This cover closes the front end of a greenhouse lift cart's chassis and wraps round both corners. It takes knocks from other carts, and comes off when a wheel is changed. Positions are from the cart's centre (x across, y forward) and the floor (z).

- The frame's flat sides, and the loose straps that tie the covers' lower corners, have their outer faces at x = ±382. On each side they have M8 threads at (y, z) = (905, 120), (905, 285), (878, 136) and (878, 272).
- The top plate lies above z = 330. Its edges are at x = ±385 and y = 968, with corners of R45; the cover must follow them flush.
- The side covers end at y = 859.5 and reach down to z = 86.
- The frame's front face is at y = 932; the wheels reach y = 920 and x = ±372.
- Welded frames vary by about a millimetre.
- Damp air, splashes and crop sprays.
- 200 a year.

The top plate's outline and the frame's sides leave 3 mm for the sheet, so I use 3 mm S235. It is one strip, laser-cut and bent into a U, 770 mm wide and 244 mm high, with no weld at the corners. The outer radius is 45 mm, like the plate above. A bend that wide is formed round gradually and doesn't land exactly, so the eight holes are drilled in a jig after bending.

They are 10 mm for M8, one more than the usual clearance, which takes up the frame's scatter. The corner bend starts at y = 923, so the foremost holes keep 13 mm of flat sheet in front of them and the bolt heads sit square. The side edges stop at y = 860, half a millimetre from the side covers. Powder coat protects it against damp and sprays.

CAD program (CadQuery, mm):

```python
"""Front cover."""

import cadquery as cq

CLEAR = {3: 3.4, 4: 4.5, 5: 5.5, 6: 6.6, 8: 9, 10: 11, 12: 13.5}  # ISO 273 medium
HALF_L, HALF_W, CORNER_R = 968, 385, 45
SKIRT_Z, TOP_Z, TOP_T, COVER_T = 86, 334, 4, 3
FRAME_Z = TOP_Z - TOP_T
SEAM_Y = 860
END_BOLTS = [(905, 120), (905, 285), (878, 136), (878, 272)]

inner_r = CORNER_R - COVER_T

cover = (
    cq.Workplane("XY", origin=(0, 0, SKIRT_Z))
    .moveTo(HALF_W, SEAM_Y)
    .vLineTo(HALF_L - CORNER_R)
    .tangentArcPoint((-CORNER_R, CORNER_R))
    .hLineTo(-HALF_W + CORNER_R)
    .tangentArcPoint((-CORNER_R, -CORNER_R))
    .vLineTo(SEAM_Y)
    .hLineTo(-HALF_W + COVER_T)
    .vLineTo(HALF_L - CORNER_R)
    .tangentArcPoint((inner_r, inner_r))
    .hLineTo(HALF_W - CORNER_R)
    .tangentArcPoint((inner_r, -inner_r))
    .vLineTo(SEAM_Y)
    .close()
    .extrude(FRAME_Z - SKIRT_Z)
)

bolt_holes = (
    cq.Workplane("YZ", origin=(-HALF_W, 0, 0))
    .pushPoints(END_BOLTS)
    .circle((CLEAR[8] + 1) / 2)
    .extrude(2 * HALF_W)
)

result = cover.cut(bolt_holes)
```
